When a shielded plug about 11.7 mm wide enters a network jack, both sides of its shell must be earthed to the jack's metal body, through 750 matings. The part is mounted on the front of a circuit board 11.5 mm behind the port's face, across the full width, on a line 2.05 mm below the jack's axis; live solder pads end 0.05 mm above the axis and begin again 4.15 mm below it, and must stay 1.5 mm away. On that line the body has a channel in each side of the port, 1.4 mm high, running from the board to 1.4 mm behind the face, with its bottom 6.27 mm from the middle; the yearly need is 500,000.

One U-shaped strip reaches both sides of the plug and needs only one soldering. It is phosphor bronze, 0.15 mm thick, for spring and conductivity, tinned over nickel so that it solders.

The free band between the live pads is 4.2 mm high. Taking 1.5 mm off each side leaves 1.2 mm, and that is the strip's width. It also fits the 1.4 mm channels.

Each finger bows inward, and its crest is 5.53 mm from the middle, 5.5 mm behind the face. The plug's side is at about 5.85 mm, so it pushes the crest out by 0.3 mm. The finger's tip lies on the bottom of its channel, 1.7 mm behind the face. The plug therefore flattens the bow against the body and makes both contacts at once. The bends are shallow, which lets the plug slide in and out without catching.

The part in CadQuery (millimetres):

```python
"""Shield spring. A U of strip, soldered to the board, that earths both sides of the plug's shell to the body.

x points up, and x = 0 is the strip's middle, 2.05 below the jack's axis. z runs across the width from the jack's middle.
A depth counts from the port's face toward the board, along -y."""

import cadquery as cq

BOARD_FROM = 11.5
SHIELD_T = 0.15
SHIELD_W = 1.2
SHIELD_R = 0.6
SHIELD_Z = 6.2
SHIELD_TIP, SHIELD_BOW = 1.7, (5.6, 5.5)  # the bow stands 0.3 into the plug's way


def shield_path():
    """The corners of the shield spring's centre line, in z and depth."""
    finger = [(SHIELD_Z, BOARD_FROM - SHIELD_T / 2), SHIELD_BOW, (SHIELD_Z, SHIELD_TIP)]
    return [(-z, d) for z, d in reversed(finger)] + finger


plane = cq.Plane(origin=(0, 0, 0), xDir=(0, 0, 1), normal=(1, 0, 0))
path = [plane.toWorldCoords(p) for p in shield_path()]
radius = SHIELD_R
thick = SHIELD_T
wide = SHIELD_W

centre = cq.Wire.makePolygon(path).fillet(radius + thick / 2)

result = (
    cq.Workplane(cq.Plane(origin=path[0], xDir=plane.zDir, normal=path[1] - path[0]))
    .rect(wide, thick)
    .sweep(centre)
)
```
